Design the base of a six-axis robot arm that stands on a greenhouse trolley.

- **Datum:** centre of the sole, z up.
- **Deck below:** four M8 bolts on a 144 mm circle at 45°, put in from above; two 6 mm dowels at x = ±81 mm stand 7 mm high.
- **Joint above:** its face is at z = 93.2 mm. It has a 59.96 mm pilot, 3 mm long, twelve M4 threads on a 72 mm circle from 15°, and a 4 mm dowel at x = 36 mm. The M4 x 16 screws come from below and need 7.5 mm of thread. The housing is 120 mm across, and a rubber band 6 mm deep covers the seam. With the joint at zero, the housing's zero mark is at +x, just above the band; the base needs one to match, just below it.
- **Connector:** faces -y at y = -87, z = 25 mm; flange 33 mm square, four M3 screws on a 26 mm square, body 21 mm across and 20 mm deep. Its wires rise to the joint.
- **Load:** 250 N m of overturning or twist.
- **Surroundings:** hosed down, IP66.
- **Number:** 200 a year.

A hollow, flared body with a connector boss suits a casting: sand-cast in A356, sole down over a core. Sole, top, bolt seats and connector face are milled.

The neck matches the 120 mm joint, and the body widens to 173 mm to take in the bolt circle. With 7 mm walls the neck sees about 4 MPa at 250 N m, so the wall suits the casting more than the strength.

The top is machined to 8.5 mm, which leaves the M4 x 16 screws their 7.5 mm of thread. Its 60 mm bore takes the pilot and lets the wires through. A step round the rim, 117 mm in diameter, seats the band. The zero mark just below the band is at +x, in line with the housing's mark at zero. With the mark at -y, above the connector, an arm set by the marks would be a quarter turn out.

The M8 bolts sit in open 21 mm pockets on seats 18 mm high, in reach of a key from outside. An O-ring groove in the sole runs inside the four bolt holes, so these need no seals of their own. The two dowel holes also lie outside the groove, so the cast hollow is kept to 147 mm across there, which leaves them 4.45 mm of wall. At 153 mm it would leave only 1.45 mm. A sand core can shift by about as much, and water would then pass the O-ring through the hole. The connector's bore is 22 mm.

The model, in CadQuery:

```python
"""Foot."""

import cadquery as cq

CLEAR = {4: 4.5, 8: 9}
LEAD = 0.5
SLIDE = 0.1
SHOULDER_HEIGHT = 169.2


class Large:
    """Joints 1 to 3. z runs from the output face toward the cap; the side port looks along -x."""
    r, barrel, neck = 60, 76, 6  # outer radius, output face to the port's axis, seat of the band
    roller_bore = 60
    port_grip, dowel = 8.5, 4
    port_screw_m, port_screw_count, port_screw_pcd, port_screw_start = 4, 12, 72, 15
    back_face = port_screw_pcd + port_screw_m + 4


BAND_T = 1.5
BACK_CUT = 4
MARK_W, MARK_L, MARK_DEPTH = 2, 4, 0.4  # the zero marks beside the large bands
FOOT_D, FOOT_RIM, FOOT_CONE, FOOT_WALL, FOOT_SOLE, FOOT_BLEND = 173, 16, 61, 7, 144, 25
FOOT_H = SHOULDER_HEIGHT - Large.barrel
FOOT_BOLT_M, FOOT_BOLT_COUNT, FOOT_BOLT_PCD, FOOT_BOLT_START = 8, 4, 144, 45
POCKET_D, POCKET_Z = 21, 18
FOOT_DOWEL_X = 81
FOOT_DOWEL_HOLE = (6.1, 10)
SOCKET_DEPTH = 32
SOCKET_THREAD = 9
SOLE_SEAL_WIDTH, SOLE_SEAL_DEPTH = 3, 2
SOLE_SEAL_D = 151
SOLE_SEAL_LOBE = 11
BOSS_Y, BOSS_W, BOSS_H, BOSS_ROOT_Y, BOSS_ROOT_W, BOSS_ROOT_H = -87, 38, 43, -52, 56, 65
SOCKET_Z = 25
SOCKET_PITCH = 26
SOCKET_BORE = 22


def half_section(*corners):
    """Half section of a round piece through corners (diameter, z). A third number rounds that corner."""
    points = [(c[0] / 2, c[1]) for c in corners]
    section = cq.Sketch().polygon([*points, points[0]])
    for d, z, radius in (c for c in corners if len(c) == 3):
        corner = cq.selectors.NearestToPointSelector((d / 2, z, 0))
        section = section.reset().vertices(corner).fillet(radius)
    return section.reset()


def turned(*corners):
    """The round piece with this half section."""
    return cq.Workplane("XZ").placeSketch(half_section(*corners)).revolve(360, (0, 0, 0), (0, 1, 0))


def level(z):
    """The horizontal workplane at this height."""
    return cq.Workplane("XY", origin=(0, 0, z))


def bolt_slots(d, z, height):
    """Drafted slots that run outward from the foot's bolts."""
    return (
        level(z)
        .polarArray(FOOT_BOLT_PCD / 2 + 10, FOOT_BOLT_START, 360, FOOT_BOLT_COUNT)
        .slot2D(20 + d, d)
        .extrude(height, taper=-1)
    )


def boss_section(w, h):
    """Section of the connector's boss, rounded at the top."""
    corners = [(-w / 2 - 1, 0), (w / 2 + 1, 0), (w / 2 - 1, h), (1 - w / 2, h)]
    return cq.Sketch().polygon([*corners, corners[0]]).vertices(">Y").fillet(3).reset()


def foot_body():
    """The foot's outside."""
    neck = 2 * Large.r
    body = turned((0, 0), (FOOT_D, 0), (FOOT_D - FOOT_RIM / 20, FOOT_RIM, 3), (neck + 0.6, FOOT_CONE, FOOT_BLEND),
                  (neck - 0.7, FOOT_H), (0, FOOT_H))
    boss = (
        cq.Workplane("XZ", origin=(0, BOSS_ROOT_Y, 0))
        .placeSketch(
            boss_section(BOSS_ROOT_W, BOSS_ROOT_H),
            boss_section(BOSS_W, BOSS_H).moved(cq.Location((0, 0, BOSS_ROOT_Y - BOSS_Y))),
        )
        .loft(ruled=True)
    )
    return body.union(boss).cut(bolt_slots(POCKET_D, POCKET_Z, FOOT_CONE))


def foot_hollow():
    """The foot's cast hollow, round the bosses of its bolts and well clear of its dowel holes"""
    inside, ceiling = 2 * (Large.r - FOOT_WALL), FOOT_H - Large.port_grip - 1.5
    hollow = turned((0, -3), (FOOT_SOLE, -3), (FOOT_SOLE, 2.5, 3), (FOOT_SOLE + 3, 7, 3), (FOOT_SOLE + 3, 22, 10),
                    (inside, FOOT_CONE - 2, 10), (inside - 2, ceiling, 4), (0, ceiling))
    socket = socket_face.workplane(offset=-40).circle(SOCKET_BORE / 2 - 2).extrude(37)
    return hollow.cut(bolt_slots(POCKET_D + 10, -3, FOOT_CONE + 3)).union(socket)


socket_face = cq.Workplane("XZ", origin=(0, BOSS_Y, SOCKET_Z))


def sole_seal_area(grow=0):
    """What the sole's O-ring runs round, as deep as its groove: it passes inside the four bolts"""
    lobes = (
        level(0)
        .polarArray(FOOT_BOLT_PCD / 2, FOOT_BOLT_START, 360, FOOT_BOLT_COUNT)
        .circle(SOLE_SEAL_LOBE - grow)
        .extrude(SOLE_SEAL_DEPTH)
    )
    return (
        level(0)
        .circle(SOLE_SEAL_D / 2 + grow)
        .extrude(SOLE_SEAL_DEPTH)
        .cut(lobes)
        .edges("|Z")
        .filter(lambda e: abs(e.Center().y) > 1 and (e.Center().x ** 2 + e.Center().y ** 2) ** 0.5 > FOOT_BOLT_PCD / 2)
        .fillet(8 + grow)
    )


part = foot_body().cut(foot_hollow())
part = part.cut(sole_seal_area(SOLE_SEAL_WIDTH / 2).cut(sole_seal_area(-SOLE_SEAL_WIDTH / 2)))

# The output flange's port: the band's seat, pilot bore, back face under the heads, screw circle and dowel hole
deep = Large.port_grip + BACK_CUT
seat = Large.r - BAND_T
part = part.cut(level(FOOT_H - Large.neck).circle(seat + 5).circle(seat).extrude(Large.neck + 1))
part = part.cut(turned((0, FOOT_H), (Large.roller_bore + 2 * LEAD, FOOT_H), (Large.roller_bore, FOOT_H - LEAD),
                       (Large.roller_bore, FOOT_H - deep), (0, FOOT_H - deep)))
part = part.cut(level(FOOT_H - deep).circle(Large.back_face / 2).extrude(BACK_CUT))
part = part.cut(
    level(FOOT_H - deep)
    .polarArray(Large.port_screw_pcd / 2, Large.port_screw_start, 360, Large.port_screw_count)
    .circle(CLEAR[Large.port_screw_m] / 2)
    .extrude(deep)
)
part = part.cut(
    level(FOOT_H - deep).center(Large.port_screw_pcd / 2, 0).circle((Large.dowel + SLIDE) / 2).extrude(deep)
)

# Bolts and dowels in the sole
part = part.cut(
    level(0)
    .polarArray(FOOT_BOLT_PCD / 2, FOOT_BOLT_START, 360, FOOT_BOLT_COUNT)
    .circle(CLEAR[FOOT_BOLT_M] / 2)
    .extrude(POCKET_Z)
)
part = part.cut(
    level(0)
    .pushPoints([(FOOT_DOWEL_X, 0), (-FOOT_DOWEL_X, 0)])
    .circle(FOOT_DOWEL_HOLE[0] / 2)
    .extrude(FOOT_DOWEL_HOLE[1])
)

# The connector's socket and its screws
part = part.cut(socket_face.circle(SOCKET_BORE / 2).extrude(-SOCKET_DEPTH))
part = part.cut(
    cq.Workplane("XZ", origin=(0, BOSS_Y, SOCKET_Z))
    .rarray(SOCKET_PITCH, SOCKET_PITCH, 2, 2)
    .circle(3 / 2)
    .extrude(-SOCKET_THREAD)
)

# The zero mark, at +x, like the housing's at zero
part = part.cut(
    cq.Workplane("YZ", origin=(Large.r - 2 * MARK_DEPTH, 0, FOOT_H - Large.neck))
    .slot2D(2 * MARK_L, MARK_W, 90)
    .extrude(2)
)

result = part
```
